The open back of a control box, 397.6 x 297.6 mm inside, is to be closed by a panel that also carries 3 kg of electronics and can be taken out fully wired. 120 a year are made. M4 screws come through the box's two side walls, 10 mm in from the rear edge, 40 and 260 mm above the underside of the box's 1.2 mm floor. Positions of the units, to the right and up from the middle of that underside as seen from the front, with their hole patterns: supplies at (-82, 228), 150 x 50, and (-105, 100), 117 x 77, fixed by M4 screws from behind; a board at (-125, 100), 60 x 110, on M3 standoffs; four drivers at x 28, 66, 104 and 142, height 92, holes 112 apart upright; a device rail at (104, 228), holes 100 apart level. The panel must be earthed.

Panel and mounting plate become one piece, so the electronics are wired on the bench and slide in together. I use 1.5 mm DC01 steel, laser-cut with all the unit holes in the flat.

All four edges are bent up 18 mm. The rims stiffen the sheet under 3 kg, and the two at the sides face the box's screws. There they have four 5.4 mm holes for clinch nuts, because 1.5 mm is too thin for an M4 thread. Outside it measures 397 x 297 mm, which leaves 0.3 mm all round.

Supplies and standoffs are screwed from behind through 4.5 and 3.4 mm holes. Drivers and rail are put on from the front, so they get 4 mm holes for pressed-in studs, and one more stud at (180, 240) takes the earth. The powder coat is masked at studs and nuts.

CAD program (build123d, mm):

```python
"""Back plate. The origin is the middle of its outer face, 150 mm above the underside of the box's floor; y points up, z into the box."""

from build123d import *

CLEAR = {3: 3.4, 4: 4.5, 5: 5.5, 6: 6.6, 8: 9}  # clearance holes
BOX_W = 400
BOX_H = 300
BOX_D = 110
BOX_T = 1.2
BACK_EARTH = (180, 240)
BACK_T, BACK_RIM, BACK_PLAY, BACK_SCREWS_Z = 1.5, 18, 0.3, (40, 260)  # the back plate
BACK_SCREW_Y = BOX_D - 10
MOTOR_SUPPLY_AT = (-82, 228)
MOTOR_SUPPLY_HOLES = (150, 50)
WIRE_SUPPLY_AT = (-105, 100)
WIRE_SUPPLY_HOLES = (117, 77)
DRIVER_HOLES = 112
DRIVERS_X = (28, 66, 104, 142)
DRIVER_Z = 92
HAT_AT = (104, 228)
HAT_HOLES = 100
BOARD_AT = (-125, 100)
BOARD_HOLES = (60, 110)


def grid(width, height):
    """The corners of a centred hole pattern."""
    return [(a * width / 2, b * height / 2) for a in (-1, 1) for b in (-1, 1)]


def frame(origin, z=(0, 0, 1), x=None):
    """A place with its z, and if it matters its x, along the given directions."""
    return Plane(origin, x_dir=x or ((0, 1, 0) if abs(Vector(z).X) > 0.9 else (1, 0, 0)), z_dir=z).location


def rounded_outline(corners):
    with BuildSketch() as outline:
        Polygon(*[c[:2] for c in corners], align=None)
        for c in corners:
            if len(c) > 2:
                fillet(outline.vertices().sort_by_distance((*c[:2], 0))[0], c[2])
    return outline.sketch


def flap_planes(blank, edge, way):
    """The edge's length, the plane across its bend, and the plane of the flap's inner face."""
    t, r, base = blank["t"], blank["r"], blank["base"]
    start, end = (Vector(*base[k % len(base)][:2]) for k in (edge, edge + 1))
    along = (end - start).normalized()
    out, centre = Vector(along.Y, -along.X, 0), start + Vector(0, 0, t + r if way > 0 else -r)
    return (end - start).length, Plane(centre, x_dir=out, z_dir=-along * way), Plane(centre + out * r, x_dir=along, z_dir=out * way)


def folded(blank):
    t, r = blank["t"], blank["r"]
    with BuildPart() as sheet:
        extrude(rounded_outline(blank["base"]), amount=t, dir=(0, 0, 1))
        for edge, corners, way in blank["flaps"]:
            length, across, face = flap_planes(blank, edge, way)
            with BuildSketch(across):
                Circle(r + t)
                Circle(r, mode=Mode.SUBTRACT)
                Rectangle(r + t, r + t, align=(Align.MIN, Align.MAX), mode=Mode.INTERSECT)
            extrude(amount=length, dir=face.x_dir)
            extrude(face * rounded_outline(corners), amount=t, dir=face.z_dir * way)
    return sheet.part


def plain_flap(length, height, corner=0):
    return [(0, 0), (length, 0), *[(x, height, corner) if corner else (x, height) for x in (length, 0)]]


def tray(width, height, depth, t, edges=(0, 1, 2, 3)):
    """Outside sizes. Edges count anticlockwise from the lower one."""
    left, right, low, top = (size / 2 - 2 * t * (edge in edges) for size, edge in ((width, 3), (width, 1), (height, 0), (height, 2)))
    return dict(t=t, r=t, base=[(-left, -low), (right, -low), (right, top), (-left, top)],
                flaps=[(e, plain_flap(low + top if e % 2 else left + right, depth - 2 * t), 1) for e in edges])


BACK_BLANK = tray(BOX_W - 2 * (BOX_T + BACK_PLAY), BOX_H - 2 * (BOX_T + BACK_PLAY), BACK_RIM, BACK_T)
STUD_HOLE = 4
CLINCH_HOLE = 5.4


def pattern(at, holes):
    return [(at[0] + a, at[1] + b) for a, b in grid(*holes)]


SUPPLY_SCREWS = pattern(MOTOR_SUPPLY_AT, MOTOR_SUPPLY_HOLES) + pattern(WIRE_SUPPLY_AT, WIRE_SUPPLY_HOLES)
STANDOFFS = pattern(BOARD_AT, BOARD_HOLES)
DRIVER_STUDS = [(x, DRIVER_Z + s * DRIVER_HOLES / 2) for x in DRIVERS_X for s in (-1, 1)]
HAT_STUDS = [(HAT_AT[0] + s * HAT_HOLES / 2, HAT_AT[1]) for s in (-1, 1)]
BACK_STUDS = [*DRIVER_STUDS, BACK_EARTH]
BACK_HALF = BOX_W / 2 - BOX_T - BACK_PLAY

with BuildPart() as plate:
    add(folded(BACK_BLANK))
    for spots, d in ((SUPPLY_SCREWS, CLEAR[4]), (STANDOFFS, CLEAR[3]), (BACK_STUDS + HAT_STUDS, STUD_HOLE)):
        with Locations(*[(x, z - BOX_H / 2, BACK_T) for x, z in spots]):
            Hole(d / 2, BACK_T)
    with Locations(*[frame((s * BACK_HALF, z - BOX_H / 2, BOX_D - BACK_SCREW_Y), (s, 0, 0)) for s in (-1, 1) for z in BACK_SCREWS_Z]):
        Hole(CLINCH_HOLE / 2, BACK_T)

result = plate.part
```
